A gear motor hangs from an upright frame inside a dry robot body. This part joins the two and comes out with the motor. Positions are from the motor's axis.

- Motor face: a 32 mm pilot, 4 mm long, and four M5 threads on a 44 mm circle, at 45° to the vertical. The gearbox is 56 mm across.
- Frame: two M6 threads, 25 mm to each side and 32 mm up. Their screws, with 12 mm washers, are turned from the motor's side. A 44 mm square window round the axis takes the shaft and the heads of the M5 screws; a 24 mm slot opens it to the top, so that the shaft can lift out.
- The floor is 32 mm below the axis; the frame's top edge is 44 mm above it.
- Torque: 16 N m peak, both ways.
- The motor weighs 1.3 kg, with its centre of mass about 70 mm behind the mounting face.
- Yearly need: 20, two to a robot.

Everything to be joined lies in one plane, so a flat plate is enough: 4 mm 5052, laser cut and tumbled. Its thickness takes the pilot's full 4 mm, and a 32.3 mm hole centres the motor.

The outline is 68 mm wide and runs from 26 mm below the axis to 42 mm above. That keeps it 6 mm off the floor and 2 mm under the frame's top edge, and seats both washers fully. The M6 holes lie 40.6 mm from the axis, so the washers clear the gearbox by 6.6 mm and a socket can reach the screws.

Peak torque puts 16 / 0.05 = 320 N on each M6 screw. The motor's weight bends the plate with 0.9 N m. Across the pilot hole 35.7 mm of width is left, so the stress is 900 / (35.7 × 4² / 6) = 9.5 MPa at rest.

The model, in CadQuery:

```python
"""Motor plate."""

import cadquery as cq

CLEAR = {3: 3.4, 4: 4.5, 5: 5.5, 6: 6.6, 8: 9}  # clearance holes, ISO 273
MOTOR_PILOT = 32
MOTOR_PCD = 44
MOTOR_PLATE_T, MOTOR_PLATE_W, MOTOR_PLATE_LOW, MOTOR_PLATE_TOP = 4, 68, 26, 42
PLATE_SCREWS = 50
PLATE_SCREW_RISE = 32

PLATE_HOLES = [(k * PLATE_SCREWS / 2, PLATE_SCREW_RISE) for k in (-1, 1)]

plate = (
    cq.Workplane("XY", origin=(0, -MOTOR_PLATE_LOW, 0))
    .box(MOTOR_PLATE_W, MOTOR_PLATE_LOW + MOTOR_PLATE_TOP, MOTOR_PLATE_T, centered=(True, False, False))
    .edges("|Z and <Y")
    .fillet(10)
    .edges("|Z and >Y")
    .fillet(8)
    .faces(">Z")
    .workplane(origin=(0, 0, 0))
    .hole(MOTOR_PILOT + 0.3)
    .polarArray(MOTOR_PCD / 2, 45, 360, 4)
    .hole(CLEAR[5])
    .pushPoints(PLATE_HOLES)
    .hole(CLEAR[6])
)

result = plate
```
